- Lower deck of a quadcopter frame. A 2 mm top deck lies 28 mm above.
- Datum: frame centre, nose toward -y, mm.
- M3 standoffs at (±20, -96), (±21, 116), (±11, 135).
- Four arm roots on the 45° diagonals: M3 screw at radius 51; 4 mm dowels at 63 and 104.5, with M3 screws inside that need a thread below; 2.3 mm pegs at 71, 8 to each side.
- Two landing arches below: M3 at (±14.5, ±57), 3 mm pegs at (±23, ±57).
- Camera plates, 2 mm thick, at x = ±12.5, with 5 mm tabs at y = -86 and -71.
- Controller: 30.5 mm square at the centre, M3 threads. Transmitter at (0, 90): 20 mm square M2 or 30.5 mm M3.
- Each arm lifts 25 N at radius 315.
- Low mass matters. 3,000 a year.

The arms decide this plate. Each brings 25 x (315 - 63) = 6.3 N m, which the two decks, 30 mm apart, carry as 210 N of push and pull. Across a 30 mm wide ear root with a 4.1 mm hole, 2 mm thick, that is only 4 MPa, so light phenolic laminate will do. It is drilled and routed from 2 mm sheet.

The outline follows the load: an ear under each arm, a waist between, and a narrow spine to nose and tail. The dowel and controller holes are 4.1 mm, to take the knurled shanks of M3 press nuts. At the arms the dowel's end shares that hole with the nut.

Camera tabs get 2.2 mm slots with round ends, 6.5 mm long overall, so a small cutter makes them and the 5 mm tab still enters. Two 13 x 24 mm windows and a 16 mm centre hole take out weight. There are also four tie slots and a 10 mm hole in the tail.

CAD program (FreeCAD, mm):

```python
"""Bottom plate."""

import math
import FreeCAD as App
import Part
from FreeCAD import Vector

m3_clear = 3.2
m2_clear = 2.2
plate_t = 2
arm_angles = (45, 135, 225, 315)
post_r = 51
block_screw_r = 63
collar_screw_r = 104.5
peg_r = 71
peg_v = 8
peg_hole = 2.5
dowel_hole = 4.1
corner_r = 1.5
waist_x, crotch_y, spine_x = 51.5, 69, 27.5
ear_r, ear_v, shoulder_r, shoulder_v = 112, 12, 81, 15
nose_y, lobe_y, lobe_r = -92, -102, 5
taper_y, horn_x, horn_y, tail_x, tail_y = 112, 18, 143, 13, 139
nose_post, mid_post, tail_post = (20, -96), (21, 116), (11, 135)
side_hole = (47, 16)
centre_hole = 16
belly_window_x, belly_window = 27, (13, 24)
stack_pitch = 30.5  # standard M3 flight controller stack
press_nut_hole = dowel_hole
radio_y, radio_pitch = 90, 20  # 20 mm M2 and 30.5 mm M3 video transmitter patterns
tie_x, tie_slot, tie_ys = 5, (24, 3), (40, radio_y)
aerial_hole_y, aerial_hole = 122, 10
cheek_x, tab_play = 12.5, 0.1
lower_tabs = (-86, -71)
tab_w = 5
tab_slot = (tab_w - 0.7, plate_t + 2 * tab_play)
lobe_x = cheek_x + tab_slot[1] / 2
arch_y = 57
arch_screw_x = 14.5
arch_peg_x = 23


def polar(r, angle):
    return r * math.cos(math.radians(angle)), r * math.sin(math.radians(angle))


def on_ear(r, v, way=1):
    """A point of the rear (way 1) or front (way -1) ear on the +x side; v counts toward the body's side."""
    return (r + v) / math.sqrt(2), way * (r - v) / math.sqrt(2)


def both_sides(*points):
    return [(side * x, y) for x, y in points for side in (1, -1)]


def four_ways(*points):
    return both_sides(*[(x, way * y) for x, y in points for way in (1, -1)])


def rounded_polygon(points, radius):
    """A face through the points; a third number on a point is that corner's own radius."""
    corners = [Vector(p[0], p[1], 0) for p in points]
    arcs = []
    for i, (x, y, *own) in enumerate(points):
        r = own[0] if own else radius
        corner = corners[i]
        to_last = (corners[i - 1] - corner).normalize()
        to_next = (corners[(i + 1) % len(corners)] - corner).normalize()
        half_angle = to_last.getAngle(to_next) / 2
        bisector = (to_last + to_next).normalize()
        reach = r / math.tan(half_angle)
        arcs.append((corner + to_last * reach,
                     corner + bisector * (r / math.sin(half_angle) - r),
                     corner + to_next * reach))
    edges = []
    for i, arc in enumerate(arcs):
        edges.append(Part.Arc(*arc).toShape())
        edges.append(Part.LineSegment(arc[2], arcs[(i + 1) % len(arcs)][0]).toShape())
    return Part.Face(Part.Wire(edges))


def slot(x, y, separation, width):
    """A slot face along y, centred on x, y; separation is between the centres of its round ends."""
    r, h = width / 2, separation / 2
    a, b = Vector(x + r, y - h, 0), Vector(x + r, y + h, 0)
    c, d = Vector(x - r, y + h, 0), Vector(x - r, y - h, 0)
    return Part.Face(Part.Wire([
        Part.LineSegment(a, b).toShape(),
        Part.Arc(b, Vector(x, y + h + r, 0), c).toShape(),
        Part.LineSegment(c, d).toShape(),
        Part.Arc(d, Vector(x, y - h - r, 0), a).toShape(),
    ]))


def holes(diameter, points):
    return [Part.makeCylinder(diameter / 2, plate_t + 2, Vector(x, y, -1)) for x, y in points]


def through(face):
    """A cutter of the face's shape, through the whole plate."""
    return face.translated(Vector(0, 0, -1)).extrude(Vector(0, 0, plate_t + 2))


long_posts = both_sides(nose_post, mid_post, tail_post)
short_posts = [polar(post_r, a) for a in arm_angles]
arm_screws = [polar(r, a) for r in (block_screw_r, collar_screw_r) for a in arm_angles]
arch_screws = four_ways((arch_screw_x, arch_y))
arch_pegs = four_ways((arch_peg_x, arch_y))
stack_holes = four_ways((stack_pitch / 2, stack_pitch / 2))


def plate_outline(nose):
    """The outline that both plates share; nose is its +x half from the middle to the standoff's lobe."""
    root_r = waist_x * math.sqrt(2) - shoulder_v
    crotch_r = crotch_y * math.sqrt(2) - ear_v
    ear = [(crotch_r, -ear_v, 4), (ear_r, -ear_v, corner_r), (ear_r, ear_v, corner_r), (shoulder_r + 3, ear_v, 3), (shoulder_r, shoulder_v, 3), (root_r, shoulder_v, 4)]
    half = [*nose, (lobe_x, lobe_y, lobe_r), (spine_x, lobe_y, lobe_r + 2), (spine_x, -crotch_y, 3),
            *[(*on_ear(r, v, -1), k) for r, v, k in ear], *[(*on_ear(r, v), k) for r, v, k in ear[::-1]],
            (spine_x, crotch_y, 3), (spine_x, taper_y, 20), (horn_x, horn_y, corner_r), (tail_x, tail_y, 2)]
    return rounded_polygon(half + [(-x, *rest) for x, *rest in half[::-1]], corner_r)


plate = plate_outline([(lobe_x, nose_y, 2)]).extrude(Vector(0, 0, plate_t))

cutters = holes(m3_clear, long_posts + short_posts + arch_screws + arch_pegs + four_ways(side_hole))
cutters += holes(peg_hole, four_ways(on_ear(peg_r, peg_v), on_ear(peg_r, -peg_v)))
cutters += [through(slot(x, y, *tab_slot)) for x, y in both_sides(*[(cheek_x, y) for y in lower_tabs])]
cutters += holes(centre_hole, [(0, 0)])

window_w, window_l = belly_window
for x, y in both_sides((belly_window_x, 0)):
    window = [(x - window_w / 2, y - window_l / 2), (x + window_w / 2, y - window_l / 2),
              (x + window_w / 2, y + window_l / 2), (x - window_w / 2, y + window_l / 2)]
    cutters.append(through(rounded_polygon(window, corner_r)))

cutters += holes(press_nut_hole, stack_holes + arm_screws)
for pitch, diameter in ((radio_pitch, m2_clear), (stack_pitch, m3_clear)):
    cutters += holes(diameter, both_sides((pitch / 2, radio_y - pitch / 2), (pitch / 2, radio_y + pitch / 2)))

tie_l, tie_w = tie_slot
cutters += [through(slot(x, y, tie_l - tie_w, tie_w)) for x, y in both_sides(*[(tie_x, y) for y in tie_ys])]
cutters += holes(aerial_hole, [(0, aerial_hole_y)])

result = plate.cut(cutters)
Part.show(result)
```
